This axle carries one wheel of a pipe crawler and takes its torque from a spur gear inside the sealed hull. Distances run outward from the hull's centre plane. The gear has a 10 mm bore with a 3 mm keyway and sits from 14 to 21 mm, followed by a 0.5 mm shim. Two 12 x 24 x 6 bearings begin at 21.5 and 35.5 mm, with a spacer between them. Two X-rings for a 15 mm shaft lie between 43 and 48 mm. The wheel's hexagonal bore, 11 mm across flats, reaches from 49.5 to 58 mm, and an M5 screw with a washer holds it. A bevel pinion turns within 9 mm of the centre plane. Peak torque is 4.5 N m, and the tyre presses with 55 N at 88 mm. Sewage and grit reach the seals. 120 a year.

Grit under the seals wears a soft shaft, and plain steel rusts there, so I choose stainless 420. It is turned from bar, and its 15 mm land is induction-hardened and ground.

The diameters step up from the inside, 10, 12 and 15 mm, so gear, shim, bearings and spacer all slide on from the inner end against the land. A circlip in a 9.6 mm groove closes the stack at 14 mm. The 12 mm part begins 0.4 mm inside the first bearing, so the shim bears on the bearing's ring and not on the step.

The tyre's load bends the axle at the outer bearing with 2.7 N m, only 16 MPa. The 6 mm key is loaded harder: 900 N at peak on 3.6 mm² of the gear's keyway, 250 MPa. Outside, a milled hexagon drives the wheel. It ends at 57.5 mm, 0.5 mm short of the wheel's face, so the screw clamps the wheel.

CAD program (OpenSCAD, mm):

```openscad
// Stub axle.

$fn = 96;
eps = 0.01;

PITCH = 0.8;  // M5, ISO 261 coarse
LEAD = 0.4;  // lead-in chamfer of bores and spigots
PLAY = 0.03;  // a spigot or journal is this much under its bore
KEY = 3;
KEY_IN_SHAFT = 1.8;
GEAR_IN = 14;
AXLE_D = 12;
AXLE_SEAT_D = 10;
AXLE_LAND_D = 15;
BEARING_W = 6;
BEARING_AT = [21.5, 35.5];
AXLE_STEP = BEARING_AT[0] + 0.4;
AXLE_SHOULDER = BEARING_AT[1] + BEARING_W;
CIRCLIP_D = 9.6;
CIRCLIP_SLOT = 1.1;
CIRCLIP_LAND = 1.4;
SHORT_KEY = 6;
KEY_MARGIN = 0.7;
CARRIER_END = 49;
SMALL_PLAY = 0.5;
SMALL_END = 58;
HUB_SEAT = CARRIER_END + SMALL_PLAY;
AXLE_END = SMALL_END - 0.5;
AXLE_HEX = 11;
AXLE_HEX_D = 12.4;
AXLE_THREAD = 8.5;

function point(p) = [p[0] / 2, p[1]];
function toward(p, q, distance) = p + (q - p) / norm(q - p) * distance;

// [radius, z] of a turned outline given as [diameter, z], or [diameter, z, chamfer] at a broken corner.
function corners(profile) = let (n = len(profile)) [
    for (k = [0 : n - 1])
        let (
            p = point(profile[k]),
            before = point(profile[(k + n - 1) % n]),
            after = point(profile[(k + 1) % n]),
            c = profile[k][2]
        )
        each len(profile[k]) > 2 ? [toward(p, before, c), toward(p, after, c)] : [p]
];

module turned(profile) {
    rotate_extrude() polygon(corners(profile));
}

// Height of a 118 degree drill point.
function point_of(d) = d / 2 / tan(59);

// A blind tapped hole, drilled two pitches deeper; like all holes it runs from z = 0 toward -z.
module tapped(m, pitch, depth) {
    core = m - pitch;
    end = depth + 2 * pitch;
    turned([
        [0, eps], [m, eps], [m, -depth], [core, -depth],
        [core, -end], [0, -end - point_of(core)]
    ]);
}

module hexagon(across_flats) {
    circle(r = across_flats / 2 / cos(30), $fn = 6);
}

module slot(length, width) {
    hull()
        for (side = [-1, 1])
            translate([side * (length - width) / 2, 0]) circle(d = width);
}

// A shaft's keyway on +x; the key's length runs along z.
module keyway(shaft, deep, z, length) {
    translate([shaft / 2 - deep, 0, z])
        rotate([0, 90, 0])
            linear_extrude(KEY) slot(length, KEY);
}

// gear_face: where the innermost gear ends and the circlip begins.
function axle_profile(gear_face) =
    let (seat_d = AXLE_SEAT_D - 0.02, groove = gear_face - CIRCLIP_SLOT) [
        [0, groove - CIRCLIP_LAND], [seat_d, groove - CIRCLIP_LAND, LEAD],
        [seat_d, groove], [CIRCLIP_D, groove], [CIRCLIP_D, gear_face], [seat_d, gear_face],
        [seat_d, AXLE_STEP], [AXLE_D, AXLE_STEP, 0.3],
        [AXLE_D, AXLE_SHOULDER], [AXLE_LAND_D, AXLE_SHOULDER, 0.6], [AXLE_LAND_D, HUB_SEAT, 0.2],
        [AXLE_HEX_D, HUB_SEAT], [AXLE_HEX_D, AXLE_END, 1], [0, AXLE_END]
    ];

function gear_key_at(length) = BEARING_AT[0] - KEY_MARGIN - length / 2;
gear_face = GEAR_IN;
key = SHORT_KEY;

difference() {
    turned(axle_profile(gear_face));
    keyway(AXLE_SEAT_D, KEY_IN_SHAFT, gear_key_at(key), key);
    translate([0, 0, HUB_SEAT])  // the hexagon drives the wheel
        linear_extrude(AXLE_END - HUB_SEAT + eps)
            difference() {
                circle(d = AXLE_LAND_D);
                hexagon(AXLE_HEX - PLAY);
            }
    translate([0, 0, AXLE_END]) tapped(5, PITCH, AXLE_THREAD);
}
```
